A bar of light on the front of an outdoor charger shows its state, and this part brings the light from the lamps to the surface and closes the window against rain. The window in the 3 mm cover measures 40.2 x 4.2 mm at the inner face and narrows by 1° a side toward the front. Measured from that inner face, the lamp board lies 9 mm behind and needs 2 mm kept free for its lamps; the board's screw posts, 6.4 mm thick, stand 29 mm to either side of the window's centre. Service runs from -30 to 50 °C in sun, at 20,000 pieces a year.

Clear polycarbonate passes the light and stands the cold, and moulding gives the window's shape directly. It must be a UV-stabilised grade, as the sun yellows plain polycarbonate and makes it brittle. The front bar is 40 x 4 mm and 3 mm long, flush with the cover's face. Its sides have the window's 1° taper, so the gap stays at 0.1 mm all the way.

A flange of 48 x 12 x 2 mm lands on the cover's inner face. It sets the depth and gives a 4 mm border for adhesive, which closes the window to rain. Its ends stay 1.8 mm clear of the screw posts.

Behind the flange a 3 mm wide bar runs on to 6.5 mm from the cover's inner face, 2.5 mm short of the board. That brings it close to the lamps without touching them.

The model, in FreeCAD:

```python
"""Light guide."""

import math

import FreeCAD as App
import Part
from FreeCAD import Vector

WALL = 3
LIGHT_L = 40
LIGHT_W = 4
LIGHT_Z = 12


def drafted(l, w, z0, z1, draft=1.0):
    """The slot l x w at z0, drawn to z1 with draft."""
    c = (l - w) / 2
    r0 = w / 2
    r1 = r0 - abs(z1 - z0) * math.tan(math.radians(draft))
    (low, r_low), (high, r_high) = sorted([(z0, r0), (z1, r1)])

    profile = Part.makePolygon([
        Vector(-c, -r_low, low),
        Vector(-c, r_low, low),
        Vector(-c, r_high, high),
        Vector(-c, -r_high, high),
        Vector(-c, -r_low, low),
    ])
    middle = Part.Face(profile).extrude(Vector(2 * c, 0, 0))

    # half cones round the two ends
    ends = []
    for x, angle in ((c, -90), (-c, 90)):
        base = Vector(x, 0, low)
        end = Part.makeCone(r_low, r_high, high - low, base, Vector(0, 0, 1), 180)
        ends.append(end.rotated(base, Vector(0, 0, 1), angle))
    return middle.multiFuse(ends).removeSplitter()


guide = drafted(LIGHT_L + 8, LIGHT_W + 8, 0, 2)
guide = guide.fuse(drafted(LIGHT_L, LIGHT_W, 0, -WALL))
guide = guide.fuse(drafted(LIGHT_L, LIGHT_W - 1, 2, LIGHT_Z - WALL - 2.5))

result = guide.removeSplitter()
Part.show(result)
```
